The front of a plastic spray tank overhangs the last cross rib of its steel frame. Two arms, one each side, hold up the frame's rim there. Design the arm; allow 1 kN down at its tip, bumps included.

Datum: the rib's front face, and the underside of the 2 mm rim sheet that lies over everything. At the arm's place the rib is 85 mm deep below the sheet and has a post right behind it. Ahead of the rib, an upright bar, 3 mm thick and 40 deep, hangs under the sheet, which runs on about 57 mm past it there. It crosses the arm's line 150 to 154 mm out, at about 41 degrees to the rib, and needs support from below.

All of it is welded and coated together. Wet, with spray chemicals. 600 a year.

This is a short cantilever, loaded in one plane, so a plate on edge is enough: 3 mm S355, laser-cut.

At the root it is as deep as the rib, 85 mm, and it stands in line with the post. With 1 kN about 150 mm out the stress there is 150,000 / (3 × 85² / 6) = 42 MPa. The lower edge rises toward the tip, as the moment falls.

The upper edge lies flat under the rim sheet for 147 mm. Its weld to the sheet also keeps the thin plate from buckling sideways. There the arm steps down by 40 mm, the bar's depth, and ends in a toe 9 mm long. The slanting bar lies on this toe over its whole thickness, so the load presses on steel and doesn't hang on a weld. Behind the step the toe is still about 16 mm deep. Its lower corner has a 5 mm radius.

CAD program (FreeCAD, mm):

```python
"""Nose arm, seen from the side: y is up, and the tip points to -x. The rib's front face is at x = -854, the rim sheet's underside at y = 913."""

import FreeCAD as App
import Part
from FreeCAD import Vector

SHEET = 2
FLOOR = 3
CREASE = 915
HOPPER_TOP = (-850, 120, 430, CREASE)
END_RIBS = (HOPPER_TOP[0] - 1, HOPPER_TOP[1] + 1)
RIB_LUG = 828
RIM_UNDER = CREASE - SHEET
RIM_BAR_H = 40
ARM_TOE = (-1001, -1010)  # under the rim bar

root, ledge = END_RIBS[0] - FLOOR, RIM_UNDER - RIM_BAR_H
step, toe = ARM_TOE
corners = [(root, RIB_LUG), (root, RIM_UNDER), (step, RIM_UNDER), (step, ledge), (toe, ledge), (toe, ledge - 14)]
points = [Vector(x, y, -FLOOR / 2) for x, y in corners]
arm = Part.Face(Part.makePolygon(points + points[:1])).extrude(Vector(0, 0, FLOOR))

# Round the toe's lower corner
toe_corner = Vector(toe, ledge - 14, 0)
arm = arm.makeFillet(5, [e for e in arm.Edges if (e.CenterOfMass - toe_corner).Length < 0.01])

result = arm
Part.show(result)
```
